One finger has to switch both poles of a panel breaker, so their two handles need a common grip. Measure from the handles' shared axis and from the plane between the poles.

- Handle blades: centred 8.8 mm each side of the plane, 9.8 mm wide, 3.2 mm thick, with round tips 15.6 mm from the axis
- Shoulders of the handles: 4.8 mm thick, ending 9.3 mm from the axis
- Hole through each blade: 1.5 mm, parallel to the axis and 14 mm from it
- Case: bulges to 8 mm from the axis
- Panel: its cut-out ends 13.5 mm below the axis and must pass over the grip at OFF

The blades point 40° down at OFF and 45° up at ON. Stay within 35.2 mm of width and 27.5 mm from the axis. The finger pushes with up to 30 N. Air is -40 to 40 °C. We build 200,000 a year.

A 34 mm bar, 6.2 mm across, slips over both blades and stays inside the width. It is injection moulded in PA6 V0, which insulates the finger and is flame-retardant.

Each socket is 10.1 x 3.4 mm at its mouth and 6.4 mm deep, so the blade has 0.1 to 0.15 mm of play a side there and the walls stay about 1 to 2 mm thick, except at the corners of the socket's bottom, where the round bar leaves 0.7 mm. Spring pins of 1.5 mm go in from the ends, through the outer socket walls into the blades. The bar's ends are recessed by 1.2 mm, which leaves the pins below the surface.

The middle 14 mm is raised to a radius of 3.7 mm for the finger. At OFF it reaches 14 x sin 40° + 3.7 = 12.7 mm below the axis, so the panel still passes with 0.8 mm to spare, of which some 4° of play in the handles can take 0.7 mm. Two nearly square holes through the grip core out what would otherwise be a thick lump. The mould's core forms the sockets, and a slide at each end forms a pin hole.

The model, in CadQuery:

```python
"""Tie bar."""

import cadquery as cq

POLE = 17.6
DRAFT = 0.5
HANDLE_W = 9.8
BLADE_T = 3.2
BAR_L = 34
BAR_FROM = 9.3
BAR_AT = 14
BAR_R = 3.1
BAR_NECK = 5.4
GRIP_L = 14
GRIP_R = 3.7
BAR_PIN = 1.5
BAR_END = 1.2
BAR_SOCKET = 6.4

blade_end = (POLE + HANDLE_W) / 2
neck = (
    cq.Workplane("XY")
    .polyline([
        (BAR_FROM, -BAR_NECK / 2),
        (BAR_AT, -BAR_NECK / 2 - 0.1),
        (BAR_AT, BAR_NECK / 2 + 0.1),
        (BAR_FROM, BAR_NECK / 2),
    ])
    .close()
    .extrude(BAR_L / 2, both=True)
)
part = cq.Workplane("XY").center(BAR_AT, 0).circle(BAR_R).extrude(BAR_L / 2, both=True).union(neck)

# Raised grip in the middle
grip = (
    cq.Workplane("XY")
    .moveTo(BAR_AT, GRIP_R)
    .lineTo(BAR_FROM, BAR_NECK / 2 + 0.2)
    .lineTo(BAR_FROM, -BAR_NECK / 2 - 0.2)
    .lineTo(BAR_AT, -GRIP_R)
    .threePointArc((BAR_AT + GRIP_R, 0), (BAR_AT, GRIP_R))
    .close()
    .extrude(GRIP_L / 2, both=True)
)
part = part.union(grip)

# Sockets for the handles, open ends, and two slots through the grip
for length, width, pitch, depth in (
    (HANDLE_W + 0.3, BLADE_T + 0.2, POLE, BAR_SOCKET),
    (2 * BAR_END, BLADE_T, BAR_L, BAR_SOCKET),
    (2.3, 2.4, 3.3, 9),
):
    sockets = (
        cq.Workplane("YZ", origin=(BAR_FROM, 0, 0))
        .pushPoints([(0, -pitch / 2), (0, pitch / 2)])
        .rect(width, length)
        .extrude(depth, taper=DRAFT)
    )
    part = part.cut(sockets)

for side in (1, -1):
    pin = (
        cq.Workplane("XY", origin=(BAR_AT, 0, side * blade_end))
        .circle(BAR_PIN / 2)
        .extrude(side * (BAR_L / 2 - blade_end))
    )
    part = part.cut(pin)

result = part
```
